- Hangs a spinning spray head under a drone's rear rotor, and swings up for transport.
- Datum: the pivot's axis; z down the stalk is negative.
- Pivot: M6 bolt between two cheeks whose inner faces are 25.2 mm apart, with a 12 mm friction washer, 1.6 thick, on each side. A plastic plug inside the stalk takes the bolt's squeeze.
- Stop: a 6 mm stainless pin, pressed in across at z −15, runs in the cheeks' slots.
- Spray head: glued on in a 22.2 mm square pocket from z −140 to −154.
- A 7 mm motor lead enters from the outer side between z −102 and −136, through a grommet for a 26 × 10 mm slot.
- A plug and its lead are tied along that outer side.
- If the head snags: 50 N at z −240.
- Chemicals and hosing.
- 800 a year.

Square tube suits this better than round: the washers need flat faces, the tied plug lies steadily on one, and a square end can't turn in its pocket. Two washers of 1.6 mm leave exactly 22 mm between the cheeks. With 5 mm corner radii, the flats are 12 mm wide, just what a washer covers.

I take 22 × 22 × 1.5 mm in 6063-T6, sawn to 166 mm, from 12 mm above the pivot to the pocket's floor. A snag gives 50 × 0.24 = 12 N m, which the stop pin takes at 15 mm from the pivot as 800 N. Spread over two walls, 2 × 6 × 1.5 = 18 mm², that is 44 MPa.

The pin's hole is reamed 0.02 mm under size, with a small lead-in, so that the pin holds by its press fit. The lead's slot is milled in one wall only and ends 8 mm above the pocket. Anodising protects the rest.

The model, in CadQuery:

```python
"""Stalk."""

import cadquery as cq

PRESS = {2: 0.02, 4: 0.02, 6: 0.02, 8: 0.03}
STALK_W = 22
STALK_WALL = 1.5
STALK_R = 5
STALK_ENDS = (12, -154)
STOP_R = 15
STOP_D = 6
STALK_LEAD, STALK_SLOT = (-102, -136), (26, 10)  # between these heights the motor's lead slants into the stalk, through a slot

SLOT_FACE = cq.Workplane("YZ", origin=(STALK_W / 2, 0, 0))
HOLE_FACE = cq.Workplane("XZ", origin=(0, -STALK_W / 2, 0))


def make_stalk():
    stalk = (
        cq.Workplane("XY", origin=(0, 0, STALK_ENDS[1]))
        .rect(STALK_W, STALK_W)
        .extrude(STALK_ENDS[0] - STALK_ENDS[1])
        .edges("|Z")
        .fillet(STALK_R)
        .faces("|Z")
        .shell(-STALK_WALL)
    )
    stalk = (
        stalk.copyWorkplane(SLOT_FACE)
        .pushPoints([(0, sum(STALK_LEAD) / 2)])
        .slot2D(*STALK_SLOT, 90)
        .cutBlind(-STALK_WALL)
    )
    return (
        stalk.copyWorkplane(HOLE_FACE)
        .pushPoints([(0, 0)])
        .hole(6.1, STALK_W)
        .pushPoints([(0, -STOP_R)])
        .cskHole(STOP_D - PRESS[STOP_D], STOP_D + 0.6, 90, STALK_W)
    )


result = make_stalk()
```
